We need the upper half of a small swivelling gearbox that carries a toy robot's driven wheels. Datum: the point where the upright shaft crosses the level axle.

- **Shaft:** 4.0 mm. Its bevel gear is 15.4 mm across and ends 9.0 mm above the datum.
- **Axle:** 3.0 mm. Its equal gear ends 9.0 mm to one side. The wheel hubs begin 11.1 mm out on both sides.
- **Lower half:** meets yours at axle height, 21.4 mm along the axle by 42 mm, corners 5 mm. Two 8 mm posts, 13.5 mm ahead and behind, rise 2.4 mm above the joint. Each has a 5.4 mm socket with its floor 1.2 mm above the joint, for a 2.6 mm thread-forming screw from below.
- **Gear case above:** an 8 mm boss rests on your part 19.0 mm up; the rest of the case starts at 20.5 mm.

The boss presses down with 3 to 4 N in use and 74 N for 10 s in a test. The box swivels freely on the shaft. 50,000 a year.

The load comes down on the hub and leaves through the axle, so the shape follows that path. A 7.4 mm hub rises to the boss, and a 1.2 mm rib runs from it across the roof to the walls above the axle. At 74 N the hub's ring sees under 3 MPa, so ABS will do and no washer is needed.

Parting the box at the axle makes each bearing a half-round notch, 3.15 mm wide, which moulds without slides and lets the axle be laid in. The walls are 1.4 mm and stand 0.4 mm clear of the wheel hubs. The ceiling is 9.3 mm up, 0.3 mm above the shaft's gear.

The shaft's bore is 4.1 mm where it guides, next to the gear, and opens upward with draft. Two 5.2 mm bosses with 2.1 mm pilots reach down into the lower half's sockets, which line up the two halves.

The model, in CadQuery:

```python
"""Turret top. z = 0 is the ground under the wheels, 17.5 mm below the brief's datum; the axle runs along x, and ahead is -y."""

import math
import cadquery as cq

FRONT, REAR = -1, 1  # ahead of the shaft and behind it, along y
THIN = 1.6  # the roof
RIB = 1.2
DRAFT = 1.0
RIB_DRAFT = 0.6
PILOT_D = 2.1
BOSS_D = 5.2
SPIGOT = 1.2
TURRET_BOX = (21.4, 42.0)
TURRET_ROOF = 28.4
TURRET_SCREW_Y = 13.5
WHEEL_D = 35.0
WHEEL_X = 14.8
AXLE_Z = WHEEL_D / 2
SHAFT_D = 4.0
SHAFT_END_D = 3.0
AXLE_D = SHAFT_END_D
RUNNING = 0.15
THRUST_Z = 36.5  # the turret's hub carries the case here


def lean(degrees):
    return math.tan(math.radians(degrees))


def turned(profile, origin=(0, 0, 0)):
    """A profile of (radius, height), revolved about the upright axis through the origin."""
    return cq.Workplane("XZ", origin=origin).polyline(profile).close().revolve(360, (0, 0, 0), (0, 1, 0))


def boss(y, length):
    """A screw boss with its pilot hole, from its tip up to the roof."""
    r, pilot = BOSS_D / 2, PILOT_D / 2
    grow = length * lean(RIB_DRAFT)
    return turned(
        [(pilot + 0.3, 0), (r - 0.3, 0), (r, 0.3), (r + grow, length), (pilot - grow, length), (pilot, 0.3)],
        (0, y, AXLE_Z + SPIGOT),
    )


def turret_box(wall, end):
    """The turret's gear chamber from the axle up to end."""
    width, length = TURRET_BOX[0] - 2 * wall, TURRET_BOX[1] - 2 * wall
    corner = 5 - wall
    height = end - AXLE_Z
    shrink = height * lean(RIB_DRAFT)
    bottom = cq.Sketch().rect(width, length).vertices().fillet(corner)
    top = cq.Sketch().rect(width - 2 * shrink, length - 2 * shrink).vertices().fillet(corner - shrink)
    return (
        cq.Workplane("XY", origin=(0, 0, AXLE_Z))
        .placeSketch(bottom, top.moved(cq.Location(cq.Vector(0, 0, height))))
        .loft(ruled=True)
    )


hub_r = 7.4 / 2
hub = turned([
    (0, TURRET_ROOF),
    (hub_r + (THRUST_Z - TURRET_ROOF) * lean(DRAFT), TURRET_ROOF),
    (hub_r, THRUST_Z),
    (0, THRUST_Z),
])

# from the hub to the axle's bearings
rib_width, rib_height = TURRET_BOX[0] - 0.8, THRUST_Z - 1.5 - TURRET_ROOF
rib_grow = rib_height * lean(RIB_DRAFT)
rib = (
    cq.Workplane("XY", origin=(0, 0, TURRET_ROOF))
    .rect(rib_width + 2 * rib_grow, RIB + 2 * rib_grow)
    .workplane(offset=rib_height)
    .rect(rib_width, RIB)
    .loft(ruled=True)
)

axle_bore = (
    cq.Workplane("YZ", origin=(0, 0, AXLE_Z))
    .circle((AXLE_D + RUNNING) / 2)
    .extrude(WHEEL_X, both=True)
)

bore, land = SHAFT_D / 2 + 0.05, TURRET_ROOF + 1  # the bore is closest beside the mitre gear, and has draft above
shaft_bore = turned([
    (0, AXLE_Z),
    (bore, AXLE_Z),
    (bore, land),
    (bore + (THRUST_Z - land) * lean(RIB_DRAFT), THRUST_Z),
    (0, THRUST_Z),
])

turret = turret_box(0, TURRET_ROOF).union(hub).union(rib)
turret = turret.cut(turret_box(1.4, TURRET_ROOF - THIN))
for s in (FRONT, REAR):
    turret = turret.union(boss(s * TURRET_SCREW_Y, TURRET_ROOF - THIN - AXLE_Z - SPIGOT))

result = turret.cut(axle_bore).cut(shaft_bore)
```
